Inside a wheelchair's backrest we need a stiff panel that carries the foam and ties the upholstery to the steel frame.

Datum: the bottom centre of the backrest, y upward.

- **Frame:** two steel uprights at x = ±75. M6 bolts come through them from behind at y = 150 and 370.
- **Shell:** a 3.1 mm plastic back shell lies between uprights and panel. The panel rests on its flat floor, which begins 11 mm inside the backrest's outline.
- **Outline:** 474 mm high. It is 308 mm wide at y = 52, 394 mm at y = 255 and 334 mm at y = 418.
- **Front:** moulded foam is glued on, and the cloth cover is fixed round the panel.

A rider may lean back with 590 N. The bolts must be undone from behind without reaching inside. 600 a year.

Plywood suits this job: it takes glue and staples, it is stiff for its weight, and a router cuts it without tooling. At 600 a year a moulded panel would gain nothing.

The bolts can only be reached from behind, so the threads must stay in the panel. Four 8 mm holes, at x = ±75 and y = 150 and 370, take M6 tee nuts pressed in from the front. Their barrels go 7.7 mm deep, which a 12 mm board holds completely.

Strength needs less than that. With 590 N spread across the board, the part outside each upright bends with about 8 N m, which is below 1 MPa.

The outline follows the backrest's shape but stays well inside it. It runs from y = 24 to 446 and is about 346 mm across at its widest. The board then lies on the shell's flat floor with its edge clear of the shell's sides, and the foam lies wholly in front of it. Large corner radii keep the cloth from catching.

CAD program (build123d, mm):

```python
"""Back board."""

import math
from build123d import *

SIDES = (1, -1)
PLY_T = 12
TEE_NUT_HOLE = 8
UPRIGHT_X = 75
BACK_BOLTS = (150, 370)


def rounded(points, plane=Plane.XY):
    """A closed outline through corners (x, y, radius)."""
    corners = []
    for a, b, c in zip(points[-1:] + points[:-1], points, points[1:] + points[:1]):
        at, radius = Vector(b[:2]), b[2] if len(b) > 2 else 0
        u, v = (Vector(a[:2]) - at).normalized(), (Vector(c[:2]) - at).normalized()
        half = math.acos(u.dot(v)) / 2
        run = radius / math.tan(half)
        corner = [at + u * run, at + (u + v).normalized() * (radius / math.sin(half) - radius), at + v * run] if radius else [at]
        corners.append([plane.from_local_coords(p) for p in corner])
    edges = []
    for here, following in zip(corners, corners[1:] + corners[:1]):
        edges += [Edge.make_three_point_arc(*here)] if len(here) > 1 else []
        edges.append(Edge.make_line(here[-1], following[0]))
    return Wire(edges)


def contour(points):
    return Face(rounded(list(points)))


def mirrored(half):
    """A whole outline from the half at +x."""
    return [*half, *[(-p[0], *p[1:]) for p in half[::-1] if p[0]]]


BACK_BOARD = mirrored([(128, 24, 50), (182, 230, 400), (146, 446, 90)])
BACK_NUTS = [(i * UPRIGHT_X, y) for y in BACK_BOLTS for i in SIDES]
outline = BACK_BOARD
nuts = BACK_NUTS

with BuildPart() as board:
    with BuildSketch():
        add(contour(outline))
        with Locations(*nuts):
            Circle(TEE_NUT_HOLE / 2, mode=Mode.SUBTRACT)  # M6 tee nut
    extrude(amount=PLY_T)

result = board.part
```
